The last pinion before a servo's output gear passes on 0.34 N m at stall and turns at up to 173 rpm, greased, on a fixed 1.5 mm pin. Measured up from its lower thrust face, it carries a wheel from 0.2 to 2.3 mm, with a 4 mm hole and three keys 0.15 mm high that fit gaps between module 0.3 teeth, and meshes from 2.7 to 5.7 mm with a 27-tooth gear (module 0.3, 20°, shift +0.045) at 6.0 mm centres and 2.25:1. A ceiling stands at 6.0 mm, the stack on the pin must keep some end float, and 3,000 are made a year.

At stall the teeth push with 0.34 N m / 1.85 mm, about 185 N, on 3 mm of face. That calls for hardened steel: 16MnCr5, turned, hobbed and case-hardened.

The ratio gives twelve teeth. A shift of +0.5 brings the tip circle to 4.5 mm and closes the mesh at 6.0 mm centres. The root circle of 3.15 mm leaves 0.8 mm round the 1.505 mm bore.

Over the wheel's 2.1 mm the blank is turned slimmer, which leaves stub teeth, 4.01 mm across, whose tips centre the wheel's hole. Twelve teeth divide by three, so the three keys find gaps at equal angles.

The length is 5.85 mm, which leaves 0.15 mm of float under the ceiling. Slim noses, 2.1 mm across, take the thrust at both ends, so the teeth never rub there.

The model, in CadQuery:

```python
"""Fourth pinion."""

from math import acos, cos, pi, radians, sin, tan
import cadquery as cq

MODULE, PRESSURE_ANGLE = 0.3, 20  # the first stages too have the finest hob's module
CLOSE_BACKLASH = 0.006
FOURTH_PINION = (12, 0.5, 4.5, CLOSE_BACKLASH)
FIRST_FACE, SECOND_FACE, THIRD_FACE, FOURTH_FACE, OUTPUT_FACE = 0.7, 1.1, 1, 2.1, 3
WHEEL_GAP, END_FLOAT, SHAFT_FLOAT = 0.4, 0.15, 0.1  # 0.25 is left between wheels when the stacks on this pin and on the neighbouring one float opposite ways
NOSE_H, TOP_NOSE_H, NOSE_WALL = 0.2, 0.1, 0.3  # thrust noses: height of the lower and the upper one, and their wall round the pin
ROOT_ROUNDING = 0.2  # on the diameter
FOURTH_SEAT = 4
STUB_GRIP, STUB_LEAD, STUB_LEAD_L = 0.01, 0.15, 0.25  # a pinion's stub teeth are so much larger across their tips, which centre the wheel; their lead-in
PIN_B_D = 1.5
PIN_PLAY = 0.005
PIN_CHAMFER = 0.1
UNDER_DECK = 2.3
LOW_DECK = UNDER_DECK + 1.3
HIGH_DECK = LOW_DECK + NOSE_H + FIRST_FACE + WHEEL_GAP
THIRD_Z = HIGH_DECK + SECOND_FACE + WHEEL_GAP
FOURTH_Z = THIRD_Z + THIRD_FACE + WHEEL_GAP
OUTPUT_GEAR_Z = FOURTH_Z + NOSE_H + FOURTH_FACE + WHEEL_GAP
HIGH_CEILING = OUTPUT_GEAR_Z + OUTPUT_FACE + NOSE_H + SHAFT_FLOAT


def root_d(gear):
    teeth, shift, *_ = gear
    return MODULE * (teeth - 2.5 + 2 * shift)


def polar(radius, angle):
    return radius * cos(angle), radius * sin(angle)


def flank(gear, outer_d):
    """One involute flank from root to tip, as (radius, angle from the tooth's middle)."""
    teeth, shift, _, thinning = gear
    inner_d = root_d(gear) + ROOT_ROUNDING
    alpha = radians(PRESSURE_ANGLE)
    base = MODULE * teeth / 2 * cos(alpha)
    half = (pi / 2 + 2 * shift * tan(alpha) - thinning / MODULE) / teeth + tan(alpha) - alpha
    radii = [inner_d / 2 + (outer_d - inner_d) / 2 * k / 4 for k in range(5)]
    rolls = [acos(min(base / r, 1)) for r in radii]
    return [(r, half - tan(roll) + roll) for r, roll in zip(radii, rolls)]


def teeth_section(gear, outer_d):
    """Section of a spur gear with rounded roots and one tooth on +X."""
    teeth = gear[0]
    points = flank(gear, outer_d)
    (inner, at_root), (outer, at_tip) = points[0], points[-1]
    pitch = 2 * pi / teeth
    section = cq.Workplane("XY")
    for middle in (k * pitch for k in range(teeth)):
        section = (
            section
            .spline([polar(r, middle - half) for r, half in points])
            .threePointArc(polar(outer, middle), polar(outer, middle + at_tip))
            .spline([polar(r, middle + half) for r, half in reversed(points)])
            .threePointArc(polar(root_d(gear) / 2, middle + pitch / 2), polar(inner, middle + pitch - at_root))
        )
    return section.close()


def pinion_profile(gear, length, face, seat, top_nose, pin):
    """Turned outline of a pinion as (radius, height): thrust nose, lead-in, stub teeth for the wheel, full teeth."""
    nose, stub, tip, shoulder = pin / 2 + NOSE_WALL, (seat + STUB_GRIP) / 2, gear[2] / 2, NOSE_H + face
    top = [(nose, length - top_nose), (nose, length)] if top_nose else []
    return [(nose, 0), (nose, NOSE_H), (stub - STUB_LEAD, NOSE_H), (stub, NOSE_H + STUB_LEAD_L), (stub, shoulder), (tip, shoulder), (tip, length - top_nose), *top]


def make_pinion(gear, length, face, seat, top_nose, pin):
    """A pinion that carries a wheel of this face and seat, and runs greased on a fixed pin."""
    return (
        cq.Workplane("XZ")
        .polyline([(0, 0), *pinion_profile(gear, length, face, seat, top_nose, pin), (0, length)])
        .close()
        .revolve(360, (0, 0, 0), (0, 1, 0))
        .intersect(teeth_section(gear, gear[2] + 0.02).extrude(length))
        .faces("<Z")
        .workplane(origin=(0, 0, 0))
        .cskHole(pin + PIN_PLAY, pin + 2 * PIN_CHAMFER, 90)
    )


PINION_4 = (FOURTH_PINION, HIGH_CEILING - END_FLOAT - FOURTH_Z, FOURTH_FACE, FOURTH_SEAT, TOP_NOSE_H, PIN_B_D)

result = make_pinion(*PINION_4)
```
